On a welded wire cooking grate, the inner ends of each handle need something to hold them down to the bars. Two are needed per grate, 60,000 a year.

Measure from the handle's centreline. Four grate bars, 3 mm thick, run front to back at 9.5 and 28.5 mm to each side; the next ones are at 47.5 mm and should stay free. The handle's two legs, of 5 mm wire, run the same way at 24 mm to each side. At this place the tops of bars and legs are level.

When the loaded grate is carried, the legs push upward with 48 N each. The part sits over the coals, at perhaps 250 °C, close to food, so it must be easy to clean.

All six wires have their tops at one height, so a straight piece of wire laid across them touches every one. It needs no bends, and each crossing is a spot for resistance welding.

Each leg pushes up only 4.5 mm from an outer bar. Even if that bar takes it all, the bending is 48 x 4.5 = 216 N mm, or 34 MPa in the 4 mm wire I choose.

The length is 64 mm. That carries the wire 2 mm past the far side of the outer bars, enough for a full weld, and stops well short of the next ones.

It is S355 wire, cut square and chromed with the whole grate after welding, which also covers the cut ends.

The part in CadQuery (millimetres):

```python
"""Handle tie. The origin is the centre of one end; y runs across the bars, with the handle's centreline at y = 32."""

import cadquery as cq

TIE_L = 64
TIE_D = 4

# XZ has normal -y, so the tie runs along +y with a negative length
result = cq.Workplane("XZ").circle(TIE_D / 2).extrude(-TIE_L)
```
